This part cuts the centre hole of a disc inside its mould. Datum: its rear joint with a drive block; z towards the cavity.
- Drive block: 44 mm across, two M6 screws at 14.5 mm above and below the axis; 15 kN.
- Plate: 46 mm bore to a stop face at z 20, then 22 mm to z 25. Cylinder air at 5 bar lies beyond.
- Ejector sleeve: bore 15.15 from z 25 to 95.8. The punch must push it 0.5 mm at the end of a 1 mm stroke.
- Gate bore 15.18, mouth at z 97.5; a 0.3 mm gap stays open at rest.
- Water core: 19.9 mm head to z 4.1, 11.88 to 16.8, 10.88 from 18.8 to 86.1; keyed, 3 mm. Pipes R1/8 on both sides at z 12.
- A 3.99 mm pin ejects the sprue, which must stay on the tip until then.
- Melt 400 bar; no lubricant; 40 a year.

The tip ends at z 97.2 to leave the 0.3 mm gap. The 44 mm head is 19 thick and meets the stop at z 20 after 1 mm. The neck ends at z 24.5, half a millimetre short of the sleeve, so it moves the sleeve only in the second half of the stroke. An O-ring on the neck holds the cylinder's air.

The stem is 15.142 mm, a slide of 0.008 in the sleeve. It is relieved by 0.2 mm over 37 mm, which leaves two lands to grind.

An 11 mm bore takes the core up to z 88. The melt pushes with 180 × 40 = 7.2 kN, and the thinnest wall, 80 mm² at the relief, sees 90 N/mm². If the gate has frozen before the cut, the drive block's whole 15 kN can go through that wall: 15,000 / 80 = 188 N/mm², still far below the yield of hardened 440C.

In the tip, a well 2.5 mm deep widens from 4 to 4.4 mm behind its mouth. The undercut grips the sprue until the pin pushes it out.

A dry cutting edge next to water needs hard stainless steel: 440C, turned, hardened, ground, with a DLC coat on the stem.

The part in build123d (millimetres):

```python
"""Punch."""

from collections import namedtuple
from math import radians, tan
from build123d import *

REAR = (0, 0, -1)
TOP = (0, 1, 0)
BOTTOM = (0, -1, 0)
FAR = (1, 0, 0)
NEAR = (-1, 0, 0)
THREADS = {"M4": (4, 0.7, 3.3), "M5": (5, 0.8, 4.2), "M6": (6, 1, 5), "M8": (8, 1.25, 6.8), "M8x1": (8, 1, 7),
           "M10": (10, 1.5, 8.5), "M12": (12, 1.75, 10.2), "M16": (16, 2, 14), "M20x1.5": (20, 1.5, 18.5),
           "M30x1.5": (30, 1.5, 28.5), "R1/8": (9.73, 0.907, 8.8), "R1/4": (13.16, 1.337, 11.8), "R3/8": (16.66, 1.337, 15)}
Holes = namedtuple("Holes", "name side places d depth thread tapped cbore csink flat reamed",
                   defaults=(None, 0, None, 0, False, False))
Slots = namedtuple("Slots", "name side runs width depth radius")
Turned = namedtuple("Turned", "outside inside grooves sharp", defaults=((), (), ()))


def level(points, z):
    return [(u, v, z) for u, v in points]


def tapped(name, side, places, thread, length, **more):
    _, pitch, core = THREADS[thread]
    return Holes(name, side, places, core, round(length + 2.5 * pitch), thread, length, **more)


def port(name, side, places, thread):
    return tapped(name, side, places, thread, 11, flat=True)


DIE_T = 81
INTER_T = 29
BACK_T = 10
INTER_W = DIE_T
RING_W = INTER_W + INTER_T
CAVITY_T = 1.2
CUT_D = 15.15
GATE_GAP = 0.3
MIRROR_T = 16
STAMPER_T = 0.3
MIRROR_W = RING_W + BACK_T
STAMPER_W = MIRROR_W + MIRROR_T
CAVITY_W = STAMPER_W + STAMPER_T
GATE_W = CAVITY_W + CAVITY_T
EDGE = 0.4
ROOT = 0.5
SLIDE = 0.008
PUNCH_STROKE = 1
PACK_STROKE = 0.5
NECK_D = 22
PUNCH_W = 40
PISTON_W = 65
PUNCH_L, PUNCH_HEAD, WELL = GATE_W - GATE_GAP - PUNCH_W, 19, 2.5
KEY = 3
KEY_L = 10
CORE_KEY_U = 7.5
PUNCH_WATER_W = 52
SEAL_WIDE = 2.65
NECK_Z = PISTON_W - PUNCH_W - PUNCH_STROKE + PACK_STROKE
PUNCH = Turned([(44, PUNCH_HEAD), (NECK_D - 0.2, NECK_Z), (CUT_D - SLIDE, PUNCH_L)],
               [(20, 4.1), (12, 17), (12, 19, 11), (11, 88), (4, PUNCH_L - WELL), (4, PUNCH_L - WELL + 0.5, 4.4), (4.4, PUNCH_L, 4)],
               [(18.7, 20.7, SEAL_WIDE), (CUT_D - 0.2, 45, 37)], [88, PUNCH_L])
DRIVE_SCREWS = [(0, 14.5), (0, -14.5)]
PUNCH_HOLES = [tapped("drive block screws", REAR, level(DRIVE_SCREWS, 0), "M6", 11),
               *[hole for side in (NEAR, FAR) for mouth in [[(side[0] * 22, 0, PUNCH_WATER_W - PUNCH_W)]]
                 for hole in (port("water port", side, mouth, "R1/8"), Holes("waterway", side, mouth, 5, 18))]]
PUNCH_SLOTS = [Slots("key seat", REAR, [level([(CORE_KEY_U - 1.3, 0), (CORE_KEY_U + KEY_L + 1.3, 0)], 0)], KEY, KEY + 0.1, 1.3)]
DOWN = (Align.CENTER, Align.CENTER, Align.MAX)


def contour(steps):
    """Radius and z along a row of steps."""
    points, z = [], 0
    for d, end, *cone in steps:
        points += [(d / 2, z), ((cone[0] if cone else d) / 2, end)]
        z = end
    return list(dict.fromkeys(points))


def half_section(piece):
    """A turned piece as (radius, z, is a root). Square edges are chamfered and roots rounded, unless they stay sharp."""
    points = contour(piece.outside) + contour(piece.inside or [(0, piece.outside[-1][1])])[::-1]
    section = []
    for before, point, after in zip(points[-1:] + points, points, points[1:] + points[:1]):
        back, ahead = Vector(before) - point, Vector(after) - point
        eased = point[0] > 3 and point[1] not in piece.sharp and min(back.length, ahead.length) > 0.9
        turn = ahead.normalized().cross(back.normalized()).Z * eased
        if turn > 0.999:
            section += [(p.X, p.Y, False) for p in (way.normalized() * EDGE + point for way in (back, ahead))]
        else:
            section.append((*point, turn < -0.999))
    return section


def facing(point, side):
    """A place whose z points to that side and whose y points up, where it can."""
    across = FAR if side in (TOP, BOTTOM) else Vector(TOP).cross(Vector(side))
    return Plane(point, across, side).location


def drill(rows):
    """Cuts holes into the piece that is being built."""
    for hole in rows:
        with Locations(*[facing(point, hole.side) for point in hole.places]):
            Cylinder(hole.d / 2, hole.depth, align=DOWN, mode=Mode.SUBTRACT)
            if not hole.flat:
                with Locations((0, 0, -hole.depth)):
                    Cone(0, hole.d / 2, hole.d / 2 * tan(radians(20)), align=DOWN, mode=Mode.SUBTRACT)
            if hole.thread:
                Cylinder(THREADS[hole.thread][0] / 2, hole.tapped, align=DOWN, mode=Mode.SUBTRACT)
            if hole.cbore:
                Cylinder(hole.cbore[0] / 2, hole.cbore[1], align=DOWN, mode=Mode.SUBTRACT)
            if hole.csink:
                Cone(0, hole.csink / 2, hole.csink / 2, align=DOWN, mode=Mode.SUBTRACT)


def slot(rows):
    """Cuts slots and pockets into the piece that is being built."""
    for row in rows:
        for start, end in row.runs:
            run = Vector(end) - start
            with BuildSketch(Plane(run / 2 + start, run, row.side)) as pocket:
                RectangleRounded(run.length, row.width, row.radius)
            extrude(pocket.sketch, -row.depth, mode=Mode.SUBTRACT)


piece = PUNCH
holes = PUNCH_HOLES
slots = PUNCH_SLOTS

section = half_section(piece)
with BuildPart() as part:
    with BuildSketch(Plane.XZ) as profile:
        Polygon(*[(r, z) for r, z, _ in section], align=None)
        for r, z, root in section:
            if root:
                fillet(profile.vertices().sort_by_distance((r, z))[0], ROOT)
        for d, z, width in piece.grooves:
            with Locations((d / 2, z)):
                Rectangle(d, width, align=Align.MIN, mode=Mode.SUBTRACT)
    revolve(axis=Axis.Z)
    slot(slots)
    drill(holes)

result = part.part
```
